A speed-control needle with an M4 × 0.5 thread is set by finger and must then stay put under vibration. The locking piece runs on that thread and tightens by finger against the flat top of a brass stem, 7 mm across. With the needle fully shut, the underside of its 7 mm knob is 4 mm above that face, and the piece must still be able to slacken there. Just below the stem's top is a 9 mm hexagon, which fitters turn with a socket spanner passed over everything above it. Make 80,000 a year.

Tightened on the stem's face, a plain nut takes up the thread's play and holds the needle by friction. I turn it from brass bar, knurl and tap it, and nickel plate it.

Length is a balance. At 3 mm it has six turns of thread, and with the needle shut it still leaves 1 mm under the knob, which is two turns of slackening.

The diameter is 8.5 mm. That is larger than the 7 mm knob, so fingers can find and turn the nut separately, and smaller than 9 mm, so the socket spanner slips over it. The straight knurl has 33 grooves, 0.15 mm deep, with 0.4 mm chamfers at both ends. The thread is countersunk on the side that goes onto the needle first.

The part in CadQuery (millimetres):

```python
"""Lock nut, built upside down: Z = 0 is the side toward the knob, and the countersunk top goes against the stem."""

import math
import cadquery as cq

FINE_EDGE = 0.2
NEEDLE_D = 4
LOCK_NUT_D, LOCK_NUT_L, KNURL_CHAMFER = 8.5, 3, 0.4
KNURL_PITCH, KNURL_DEPTH = 0.8, 0.15  # straight knurl on knob and lock nut

d = LOCK_NUT_D
length = LOCK_NUT_L
hole_d = NEEDLE_D

ring = (
    cq.Workplane("XY")
    .circle(d / 2)
    .extrude(length)
    .edges("%CIRCLE")
    .chamfer(KNURL_CHAMFER)
    .faces(">Z")
    .workplane()
    .hole(hole_d)
    .faces(">Z")
    .edges(cq.selectors.RadiusNthSelector(0))
    .chamfer(FINE_EDGE)
)

knurl = (
    cq.Workplane("XY")
    .polarArray(d / 2, 0, 360, round(math.pi * d / KNURL_PITCH))
    .polygon(4, 2 * KNURL_DEPTH)
    .extrude(length)
)

result = ring.cut(knurl)
```
